A heated plate, 96 × 55 mm, forms the bottom of a tub that must hold spilled samples, and this part seals it to the tub's wall. With the plate's centre as datum, the wall's lower edge is a flat ring 78.1 × 54.1 mm outside and 72.2 × 48.2 inside, held 1.6 mm above the plate by four 6 mm standoffs at (±44.5, ±14) that pass through the seal. A block 71 × 47 is lowered through the ring and must not catch on it. The joint runs at up to 100 °C, sees water and ethanol, and stays closed for the life of the product; 5,000 a year.

Silicone sheet keeps its spring at 100 °C and resists water and ethanol. At 2 mm thick it is squeezed to the 1.6 mm that the standoffs set, which is 20%.

The window is 73 × 49 mm, 0.4 mm back from the ring's inner edge on each side, so the squeezed rubber can bulge without reaching the block. Holes of 6.2 mm fit over the standoffs and locate the gasket, so it needs no adhesive.

The standoffs stand close to the plate's ends. The gasket is therefore 102 mm long, 3 mm past the plate at each end, which leaves 3.4 mm of rubber outside each hole. Its width of 55 mm matches the plate. Every web is 3 mm or more, which a steel-rule die cuts cleanly.

The model, in CadQuery:

```python
"""Gasket."""

import cadquery as cq


def four(x, y, middle=0):
    return [(i * x, middle + j * y) for j in (-1, 1) for i in (-1, 1)]


BOSS_D = 6
BLOCK_L = 71
BLOCK_W = 47
BAY_L = BLOCK_L + 1
BAY_W = BLOCK_W + 1
BAY_R = 1.5
PLATE_SCREWS = four(44.5, 14)
PLATE_W = 55
GASKET_T = 2
GASKET_L = 102
GASKET_R = 4
GASKET_HOLE = BOSS_D + 0.2
GASKET_WINDOW = (BAY_L + 1, BAY_W + 1, BAY_R + 0.5)  # leaves it room to bulge, clear of the block

window_l, window_w, window_r = GASKET_WINDOW
window = (
    cq.Workplane("XY")
    .rect(window_l, window_w)
    .extrude(GASKET_T)
    .edges("|Z")
    .fillet(window_r)
)

gasket = (
    cq.Workplane("XY")
    .rect(GASKET_L, PLATE_W)
    .extrude(GASKET_T)
    .edges("|Z")
    .fillet(GASKET_R)
    .cut(window)
)

screw_holes = (
    cq.Workplane("XY")
    .pushPoints(PLATE_SCREWS)
    .circle(GASKET_HOLE / 2)
    .extrude(GASKET_T)
)

result = gasket.cut(screw_holes)
```
